A lid actuator swings on a 16 mm cross bar, 278 mm long, that is clamped between two upright plates. Something on each side of the actuator's eye has to keep it in the middle of the bar; that makes 100 pieces a year.

- The eye is 16 wide and 26 in diameter, with a bronze bush of 18 outside diameter.
- The eye must turn freely. The lengths of the bar and of the two pieces may scatter by 1.0 mm in all, and even then nothing may pinch it.
- Total end play at most 2.5 mm.
- No load beyond the eye's slight sideways push. Indoors in the body, but damp.

A plain tube over the bar does this without a groove, a clip or a set screw in the bar. I saw it from 20 x 1.5 mm aluminium tube. Its 17 mm bore slips over the 16 mm bar, and its 20 mm outside reaches past the 18 mm bush to bear on the eye as well.

The length is the only size that needs thought. Between the plates there are 278 mm. Less the 16 mm eye and 1.2 of play, each sleeve is 130.4 long. If the lengths add up 1.0 mm the wrong way, 0.2 of play remains and the eye still turns. The other way, the play is 2.2 mm, within the limit. Sawn ends are therefore good enough and need no facing.

CAD program (FreeCAD, mm):

```python
"""Foot sleeve."""

import FreeCAD as App
import Part
from FreeCAD import Vector

SHEET = 3
FRAME_Y = 152
PROFILE = 20
CHEEK_Y = FRAME_Y - PROFILE / 2 - SHEET
EYE_W = 16

EYE_PLAY = 1.2  # end play of each actuator eye; the sawn bar and sleeves take up 1 at worst
SLEEVE_D, SLEEVE_WALL, SLEEVE_START = 20, 1.5, (EYE_W + EYE_PLAY) / 2
half = CHEEK_Y

start = Vector(0, 0, SLEEVE_START)
length = half - SLEEVE_START

tube = Part.makeCylinder(SLEEVE_D / 2, length, start)
bore = Part.makeCylinder(SLEEVE_D / 2 - SLEEVE_WALL, length, start)

result = tube.cut(bore)
Part.show(result)
```
